- Surrounds one spotlight LED on a home camera and sends its side light forward.
- Datum: the circuit board's front face, z forward, on the LED's axis; y points away from the camera lens.
- LED: 3.2 × 2.8, on a riser 2.7 high, its top at z 4.6. It gives white or infrared light.
- The housing in front has a bore 8 across. Behind it is a seat 9.8 across, from the board to z 1.6, with a flat at y 4.2.
- The housing's outer skin is a sphere of radius 41.4, centred at z -31, y -17.9. Nothing may stand out of it.
- The board presses against the back, and there is no room for screws.
- Heat: about 95 °C at the board in a 40 °C room.
- 200,000 a year.

Heat picks the material. ABS softens close to 95 °C, while polycarbonate keeps its shape to well above 120 °C and moulds well. The piece is then metallised and lacquered to make it reflect.

With no room for screws, a foot 9.6 across and 1.6 thick fills the seat, and the board traps it. The body is 7.8 across, 0.1 clear of the bore all round.

The bore starts at 4.7, because the LED measures 4.25 across its corners. From z 2.4 it widens by 6 degrees a side, to throw the LED's side light forward.

The mouth follows a sphere of radius 40.8, so it lies 0.6 under the housing's skin. That makes it slanted, higher toward the lens, and it fits only one way round. A flat on the foot at y 4.1 sets the angle. The mould parts on the foot.

With a riser of 2.7 the piece fails on the side away from the lens. There the slanted mouth ends the bore at z 4.3, 0.3 below the LED's top, and side light escapes. The skin leaves no room for a useful wall above the LED, so the LED must come down before this is made. The circuit board's designer is asked for a riser of 0.5 instead of 2.7. That puts the LED's top at z 2.4, where the bore starts to widen, with at least 1.9 of wall above it. The model below draws only the reflector, whose bore suits the lower riser.

The model, in build123d:

```python
"""Reflector. Its mouth follows the ball's skin; y points away from the lens."""

from math import hypot, radians, tan
from build123d import *

RIB_DRAFT = 0.75
SEAM = 0.1  # between mouldings that meet
BALL_R = 41.4
SPOT_AT, SPOT_D = (10.1, 14.8), 8
LIGHT_Y = -31
SEAT_Y = -32.6
FOOT_D = 9.6
FOOT_FLAT = 4.1
Z = Vector(0, 0, 1)
LOW = Align.MIN
MID = Align.CENTER
ON_BASE = (MID, MID, LOW)


def lean(length, angle=RIB_DRAFT):
    """What a draft takes off over a length."""
    return length * tan(radians(angle))


def box(x, y, z):
    """A block between two values on each axis."""
    return Solid.make_box(*(abs(b - a) for a, b in (x, y, z)), Plane((min(x), min(y), min(z))))


def peg(at, way, d, length, draft=RIB_DRAFT):
    """A round peg of diameter d at its start, which narrows along its way by the draft."""
    plane = Plane(at, z_dir=way)
    return Solid.make_cone(d / 2, d / 2 - lean(length, draft), length, plane) if draft else Solid.make_cylinder(d / 2, length, plane)


def cut(*solids):
    add(solids, mode=Mode.SUBTRACT)


def keep(solid):
    add(solid, mode=Mode.INTERSECT)


def ball(r):
    return Solid.make_sphere(r)


def foot():
    """The flange by which the circuit board holds the reflector; its flat clocks it."""
    with BuildPart() as part:
        Cylinder(FOOT_D / 2, LIGHT_Y - SEAT_Y, align=ON_BASE)
        keep(box((-FOOT_D, FOOT_D), (-FOOT_D, FOOT_FLAT), (0, FOOT_D)))
    return part.part


with BuildPart() as part:
    add(peg((0, 0, 0), Z, SPOT_D - 2 * SEAM, 8))
    keep(Pos(0, -hypot(*SPOT_AT), LIGHT_Y) * Rot(90, 0, 0) * ball(BALL_R - 0.6))
    add(foot())
    cut(peg((0, 0, 0), Z, 4.7, 3, 0), peg((0, 0, 2.4), Z, 4.7, 6, -6))

result = part.part
```
